A robotic mower's cutting motor moves up and down through a hole in the sealed chassis. We need the flexible seal between the two, proof against a garden hose and wet clippings.

Datum is the top face of the chassis collar, on the motor's axis. The collar is open to 44 mm radius, and its top face runs out to 54.6 mm. A flat plate lies 2 mm above that face and is screwed down, so the seal's upper end can be held between them.

The motor's housing is round, 55.2 mm across at its foot and 57 mm further up. Its foot travels from 63 to 23 mm below the datum. The seal's lower end belongs on the first 10 mm above the foot.

It must follow the whole stroke without stretching or jamming, and add next to no load to a small lifting motor. Yearly need: 20,000.

EPDM stands weather and water and stays soft in the cold. The part is moulded round a folded mandrel and blown off it.

Four folds, 1.2 mm thick at crests and roots and 0.84 mm on the flanks, run between 32 and 42.5 mm radius. That leaves 3.5 mm to the housing and 1.5 mm to the collar. Laid out straight, the folds measure about 78 mm. At the lowest position they span 53 mm, so the rubber unfolds and does not stretch. At the highest they have 13 mm, and eight walls of 0.84 mm need 6.8 mm, so they do not jam.

At the top a 1.6 mm flange ends in a round bead of 2.7 mm at 52 mm radius. In the 2 mm gap only the bead is squeezed, by 0.7 mm, so it seals with little force on the screws.

At the bottom a cuff 7.5 mm high has a bore of 54.6 mm. It is stretched a little over the housing and leaves a straight seat for a 5 mm band clamp.

CAD program (CadQuery, mm):

```python
"""Bellows."""

import math
import cadquery as cq

CUT = 50
CUT_HIGH = 60
FLOOR_Z = 83
COLLAR_R = 52
COLLAR_Z = 106
GUARD_TOP = FLOOR_Z - CUT_HIGH
CUP_R = 28.5
CUFF_H = 7.5
CUFF_R = 29.5
BELLOWS_FLANGE, BELLOWS_BEAD = 1.6, 2.7  # only the round bead on the flange's rim is squeezed between collar and plate
GUIDE_Z = COLLAR_Z + 2


def folded(z0, z1, folds, inner, outer, wall):
    """The two sides (r, z) of a bellows wall that starts and ends on its inner radius."""
    step = (z1 - z0) / (2 * folds)
    across = wall * math.hypot(step, outer - inner) / (outer - inner) / 2
    outside, inside = [], []
    for i in range(folds):
        z = z0 + step * (2 * i + 1)
        outside += [(inner + wall, z - step + 0.2), (outer, z - across - 0.2), (outer, z + across + 0.2), (inner + wall, z + step - 0.2)]
        inside += [(inner, z - step + across + 0.2), (outer - wall, z - 0.2), (outer - wall, z + 0.2), (inner, z + step - across - 0.2)]
    return outside, inside[::-1]


def bellows_sides():
    """As it stands with the blades 50 above the ground; z from the ground, so the datum on the collar's top face is at z = 106. Its cuff is stretched over the foot of the motor's housing, and its flange lies between collar and plate."""
    low, high, bore = CUT + GUARD_TOP + 0.5, (COLLAR_Z + GUIDE_Z - BELLOWS_FLANGE) / 2, CUP_R - 1.2
    cuff = low + CUFF_H
    outside, inside = folded(cuff + 1.5, COLLAR_Z - 0.5, 4, 32, 42.5, 1.2)
    return ([(CUFF_R, low), (CUFF_R, cuff), (33.2, cuff), *outside, (33.2, high), (COLLAR_R, high), (COLLAR_R, high + BELLOWS_FLANGE)],
            [(32, high + BELLOWS_FLANGE), *inside, (32, cuff + 1.4), (bore, cuff + 1.4), (bore, low)])


outside, inside = bellows_sides()
bead = (
    cq.Workplane("XZ")
    .moveTo(COLLAR_R, (COLLAR_Z + GUIDE_Z) / 2)
    .circle(BELLOWS_BEAD / 2)
    .revolve(360, (0, 0, 0), (0, 1, 0))
)
bellows = (
    cq.Workplane("XZ")
    .polyline(outside + inside)
    .close()
    .revolve(360, (0, 0, 0), (0, 1, 0))
    .union(bead)
)

result = bellows
```
